Each wrist drive of a robot has a first gear stage, and this is its driven wheel. There are three in a robot, 9,000 a year. Distances run along the shaft from the face of its bearing.
1. It meshes with a 26-tooth pinion of module 1, 20° pressure angle, at 32.5 mm centres. The pinion's teeth lie at 9.5 to 20 mm.
2. The shaft is 15 mm in diameter up to 18.5 mm, then M12 × 1 as far as 26.5 mm for a 6 mm nut. It has a 5 mm key, 14 mm long.
3. The bearing's inner ring offers a face from 17 to 27 mm in diameter.
4. A fixed plate round the bearing has a 33 mm hole and ends at 5 mm. Screw heads on it reach 7.2 mm.
5. The pinion brings up to 5.7 N m at speeds up to 6,000 rpm, in both directions, in an oil bath.

Centres of 32.5 mm and a 26-tooth mate fix 39 teeth. What I can choose is the body round them.

I set the toothed rim at 10 to 19.5 mm, inside the pinion's width, which keeps it 2.8 mm from the screw heads. A 25 mm hub bridges the gap to the bearing. It bears on the inner ring only and passes through the plate's hole with 4 mm to spare all round. The whole wheel is 19.5 mm long, 1 mm more than the plain shaft, so the nut clamps the wheel and not the shaft's step.

The tooth force is 5.7 / 0.013 = 440 N. Over 9.5 mm of face that bends the wheel's teeth to about 120 MPa, light work for case-hardened 16MnCr5, which I want for wear. The hub is smaller than the 36.5 mm root circle, so the hob runs out freely. The keyway is broached right through and the bore ground after hardening.

The part in FreeCAD (millimetres):

```python
"""Spur wheel. The bearing's face is at z = 40, and the brief's distances run from there toward lower z."""

import FreeCAD as App
import Part
from FreeCAD import Vector
from math import acos, cos, degrees, pi, radians, sin, tan

BACKLASH = 0.05  # of the module, off each tooth


def polar(r, angle, z):
    return Vector(r * cos(radians(angle)), r * sin(radians(angle)), z)


def revolved(profile):
    """A body of revolution from the corners (r, h) of its section."""
    points = [Vector(r, 0, h) for r, h in profile]
    section = Part.Face(Part.makePolygon(points + points[:1]))
    return section.revolve(Vector(0, 0, 0), Vector(0, 0, 1), 360)


def toothed(module, count, low, high):
    """Involute teeth of 20 degrees between two heights; one stands on +x."""
    pitch_r, pressure = module * count / 2, radians(20)
    base_r, root_r, tip_r = pitch_r * cos(pressure), pitch_r - 1.25 * module, pitch_r + 1.1 * module

    def half_tooth(r):
        roll = acos(min(base_r / r, 1))
        return degrees((pi / 2 - BACKLASH) * module / (2 * pitch_r) + tan(pressure) - pressure - tan(roll) + roll)

    def at(r, side, tooth):
        return polar(r, 360 * tooth / count + side * half_tooth(r), low)

    middle_r = (base_r + pitch_r + tip_r) / 3
    edges = []
    for k in range(count):
        edges += [
            Part.LineSegment(at(root_r, -1, k), at(base_r, -1, k)).toShape(),
            Part.Arc(at(base_r, -1, k), at(middle_r, -1, k), at(tip_r, -1, k)).toShape(),
            Part.LineSegment(at(tip_r, -1, k), at(tip_r, 1, k)).toShape(),
            Part.Arc(at(tip_r, 1, k), at(middle_r, 1, k), at(base_r, 1, k)).toShape(),
            Part.LineSegment(at(base_r, 1, k), at(root_r, 1, k)).toShape(),
            Part.LineSegment(at(root_r, 1, k), at(root_r, -1, (k + 1) % count)).toShape(),
        ]
    return Part.Face(Part.Wire(edges)).extrude(Vector(0, 0, high - low))


WHEEL_Z = 20.5
PAIR_Z = 40
WHEEL_BORE = 15
MODULE = 1
TEETH = 39
TEETH_TOP = 30
HUB_D = 25
LEAD = 0.3
KEYWAY_W = 5
KEYWAY_REACH = 9.8  # from the axis, toward +x

tip_r = MODULE * (TEETH + 2) / 2
hub_r = HUB_D / 2
bore_r = WHEEL_BORE / 2

blank = revolved([
    (tip_r - LEAD, WHEEL_Z),
    (tip_r, WHEEL_Z + LEAD),
    (tip_r, TEETH_TOP - LEAD),
    (tip_r - LEAD, TEETH_TOP),
    (hub_r, TEETH_TOP),
    (hub_r, PAIR_Z - LEAD),
    (hub_r - LEAD, PAIR_Z),
    (bore_r + LEAD, PAIR_Z),
    (bore_r, PAIR_Z - LEAD),
    (bore_r, WHEEL_Z + LEAD),
    (bore_r + LEAD, WHEEL_Z),
])
# half a pitch round, so that the seam falls in a gap and not on a tooth
blank.rotate(Vector(0, 0, 0), Vector(0, 0, 1), 180 / TEETH)

# the hub lies inside the root circle, so the teeth's outline can run the full height
gear = blank.common(toothed(MODULE, TEETH, WHEEL_Z, PAIR_Z))

keyway = Part.makeBox(KEYWAY_REACH, KEYWAY_W, PAIR_Z - WHEEL_Z, Vector(0, -KEYWAY_W / 2, WHEEL_Z))

result = gear.cut(keyway)
Part.show(result)
```
